This is the bone between the second and third joints of a prosthetic middle finger, 50 a year, with pins 29 mm apart and 90 degrees of bend at each. At the near pin, the datum, it turns on a fixed 4 mm pin in a socket 12.2 mm wide and 6.8 mm in radius, round a spool 6.4 mm long with a 9.4 mm rim and a spring of 9.4 mm outside diameter whose moving leg is 6.5 mm long; at the far one it carries a fingertip's tongue, 10.4 mm wide and 5.4 mm in radius, whose knurled 3 mm pin, 15 mm long, turns with the fingertip, and the 8.5 mm fixed leg of a 0.5 mm spring. A 0.6 mm tendon, tested to 100 N, passes 3.5 mm under the first pin and 1.6 mm under the second, and 50 N may strike the straight finger 45.7 mm from the datum.

Two different hinges have to grow out of one small body, so it is printed in ABS and both pin holes are reamed.

The near end is a tongue 11.6 mm wide and 6.4 mm in radius, which leaves 0.3 mm a side in its socket. A 6.8 mm slot, open on the palm side, takes spool and spring. Its bore is 4.1 mm, to run on the fixed pin.

The far end is a socket with two 2 mm cheeks. Their bore is 3.2 mm, because the pin turns there and its knurl has to pass through. A pocket above holds the spring's fixed leg.

The body is round, about 9 mm in radius at the root and 7.9 mm at the head, and flat on the palm side. Its full depth puts the straight stops far from the pins: the knock makes 50 × 45.7 = 2.3 N m at the near one. Between the pins the tendon has a straight 2 mm tunnel.

The part in FreeCAD (millimetres):

```python
"""Long middle link."""

import math
import FreeCAD as App
import Part
from FreeCAD import Vector

PLAY = 0.3  # beside a printed face that moves
RUNNING_FIT = 0.1  # a pin in a bore that turns on it
KNURL_FIT = 0.2  # a running bore that a pin's knurl has to pass
LEAD_IN = 0.4
FAR = 15  # past the skin of any link
TENDON_D = 0.6  # the fingers' tendons, of braided polyethylene
PIN_SPOT_RIM = 1
CHEEK_PLAY, SPOOL_PLAY, FLANGE_W, CORD_PLAY, CORD_WAY = 0.4, 0.2, 0.5, 0.2, 1.4  # CORD_WAY: how much wider a tunnel is than its cord
MIDDLE_FORK = dict(tongue=6.4, cheek=5.4, crown=1.2, width=11.6, slot=6.8, pin_d=4)
TIP_FORK = dict(tongue=5.4, cheek=4.2, crown=1, width=10.4, slot=6.2, pin=15, pin_d=3)
MIDDLE_ARM, TIP_ARM = 3.5, 1.6  # from the pin to the tendon
MIDDLE_SPRING = dict(wire=0.6, outer=9.4, turns=5, leg=6.5)
TIP_SPRING = dict(wire=0.5, outer=7.4, turns=5)
COIL_GAP, COIL_PLAY = 0.02, 0.5  # close wound; the coil grows as its joint straightens
FIXED_LEG, LEG_PLAY = 8.5, 0.5
TRAVEL, BENT = 90, 90
HOOD_LIP, HOOD_WINDOW = -1.2, (-3.2, -0.6)
LENGTH, SHOULDER, ROOT, HEAD, FLAT = 29, 8.9, 9, 7.9, 6.7  # shoulder, root and head: radii of the skin; flat: the palm side
STUB_X, STUB_TAPER, ROOT_X, WAIST = -8, 0.4, 6, 0.1  # the tongue is cut from a stub behind the shoulder

GROOVE_W = 2 * TENDON_D + CORD_PLAY  # for two strands side by side
SHEAVE_W = GROOVE_W + 2 * FLANGE_W
COIL_Z = -(SPOOL_PLAY + SHEAVE_W) / 2
ORIGIN, UP, DOWN = Vector(0, 0, 0), Vector(0, 0, 1), Vector(0, 0, -1)


def polar(radius, degrees):
    return radius * math.cos(math.radians(degrees)), radius * math.sin(math.radians(degrees))


def slab(corners, half, middle=0.0):
    """A flat outline, as thick to each side of its middle."""
    points = [Vector(x, y, middle - half) for x, y in corners]
    return Part.Face(Part.makePolygon(points + points[:1])).extrude(Vector(0, 0, 2 * half))


def pipe(start, end, diameter):
    """A straight way for a cord."""
    run = end - start
    return Part.makeCylinder(diameter / 2, run.Length, start, run)


def leg_z(spring):
    """From the middle of the coil to its fixed leg, which lies beside the sheave."""
    return (spring["turns"] + BENT / 360) * (spring["wire"] + COIL_GAP) / 2


def under_sheave(fork, arm, x=0.0):
    """Where the tendon meets the sheave of a pin at x."""
    return Vector(x, -arm, fork["slot"] / 2 - SPOOL_PLAY - SHEAVE_W / 2)


def barrel(radius, width, crown):
    """A crowned roller about the pin: a tongue, or the socket for it."""
    low = Vector(0, radius - crown, -width / 2)
    high = Vector(0, radius - crown, width / 2)
    rim = Part.Arc(low, Vector(0, radius, 0), high).toShape()
    rest = Part.makePolygon([high, Vector(0, 0, width / 2), Vector(0, 0, -width / 2), low])
    return Part.Face(Part.Wire([rim] + rest.Edges)).revolve(ORIGIN, UP, 360)


def sector(side):
    """What the other link sweeps: from the straight stop on the back to the mitre on the palm side."""
    mitre = FAR * math.tan(math.radians(TRAVEL / 2))
    return [(0, 0), (-side * mitre, -FAR), (side * FAR, -FAR), (side * FAR, FAR), (0, FAR)]


def pin_bore(diameter, face_z):
    """Right through, with a lead-in on the side that the pin comes from."""
    r = diameter / 2
    outline = [(0, -FAR), (r, -FAR), (r, face_z - LEAD_IN), (r + LEAD_IN, face_z), (r + LEAD_IN, FAR), (0, FAR), (0, -FAR)]
    profile = Part.makePolygon([Vector(x, 0, z) for x, z in outline])
    return Part.Face(profile).revolve(ORIGIN, UP, 360)


def fork_cutter(fork, spring):
    """Leaves a socket with two cheeks at the end of a link, and a pocket for the spring's fixed leg. The socket's rim is the straight stop."""
    seat, reach = spring["outer"] / 2, FIXED_LEG + LEG_PLAY
    drop = seat - spring["wire"] - LEG_PLAY
    spot_r, spot_z = fork["pin_d"] / 2 + PIN_SPOT_RIM, fork["pin"] / 2
    cutter = slab(sector(1), FAR)
    cutter = cutter.cut(Part.makeCylinder(fork["cheek"], 3 * FAR, Vector(0, 0, 1.5 * FAR), DOWN))
    return cutter.multiFuse([
        slab(sector(1), fork["width"] / 2 + PLAY),
        barrel(fork["tongue"] + CHEEK_PLAY, fork["width"] + 2 * PLAY, fork["crown"]),
        slab([(0, seat), (-reach, seat), (-reach, drop), (drop - reach, 0), (0, 0)],
             spring["wire"] / 2 + LEG_PLAY, COIL_Z + leg_z(spring)),
        Part.makeCylinder(spot_r, FAR, Vector(0, 0, spot_z)),
        Part.makeCylinder(spot_r, FAR, Vector(0, 0, -spot_z - FAR)),
        pin_bore(fork["pin_d"] + KNURL_FIT, spot_z),
    ]).removeSplitter()


def tongue_cutter(fork, spring):
    """Leaves a tongue at the root of a link, open on the palm side for spool and spring. Where they leave room it has a hood, slit for the fixed leg."""
    seat, mouth = spring["outer"] / 2, spring["leg"] + LEG_PLAY
    slit, slit_w = COIL_Z + leg_z(spring), spring["wire"] + 2 * PLAY
    half_w, half_slot = fork["width"] / 2, fork["slot"] / 2
    cutter = slab(sector(-1), FAR).multiFuse([
        Part.makeCylinder(fork["cheek"] + CHEEK_PLAY, FAR - half_w, Vector(0, 0, z), DOWN) for z in (FAR, -half_w)
    ])
    cutter = cutter.cut(barrel(fork["tongue"], fork["width"], fork["crown"]))
    return cutter.multiFuse([
        Part.makeCylinder(seat + COIL_PLAY, fork["slot"], Vector(0, 0, -half_slot)),
        slab([(-FAR, HOOD_LIP), (-FAR, -FAR), (mouth, -FAR), (mouth, seat), (0, seat), (0, HOOD_LIP)], half_slot),
        Part.makeBox(FAR, FAR, slit_w, Vector(HOOD_WINDOW[1] - FAR, HOOD_LIP, slit - slit_w / 2)),
        Part.makeBox(HOOD_WINDOW[1] - HOOD_WINDOW[0], FAR, half_slot, Vector(HOOD_WINDOW[0], HOOD_LIP, slit - half_slot)),
        pin_bore(fork["pin_d"] + RUNNING_FIT, half_w),
    ]).removeSplitter()


def spindle(outline):
    """The half section of a round link through (along, radius) points."""
    points = [Vector(x, -r, 0) for x, r in outline]
    skin = Part.BSplineCurve()
    skin.interpolate(points)
    rest = Part.makePolygon([points[-1], Vector(points[-1].x, 0, 0), Vector(points[0].x, 0, 0), points[0]])
    return Part.Face(Part.Wire([skin.toShape()] + rest.Edges))


def dome(x, radius):
    """Outline points of a round head about a pin at x."""
    return [(x + polar(radius, angle)[0], polar(radius, angle)[1]) for angle in (90, 65, 40)]


outline = [(STUB_X, SHOULDER - STUB_TAPER), (0, SHOULDER), (ROOT_X, ROOT),
           ((ROOT_X + LENGTH) / 2, (ROOT + HEAD) / 2 - WAIST), *dome(LENGTH, HEAD)]
part = spindle(outline).revolve(ORIGIN, Vector(1, 0, 0), 360)
part = part.cut(Part.makeBox(4 * FAR, FAR, 2 * FAR, Vector(-FAR, -FLAT - FAR, -FAR)))
part = part.cut(tongue_cutter(MIDDLE_FORK, MIDDLE_SPRING))
part = part.cut(fork_cutter(TIP_FORK, TIP_SPRING).translated(Vector(LENGTH, 0, 0)))
part = part.cut(pipe(under_sheave(MIDDLE_FORK, MIDDLE_ARM), under_sheave(TIP_FORK, TIP_ARM, LENGTH), TENDON_D + CORD_WAY))

result = part.removeSplitter()
Part.show(result)
```
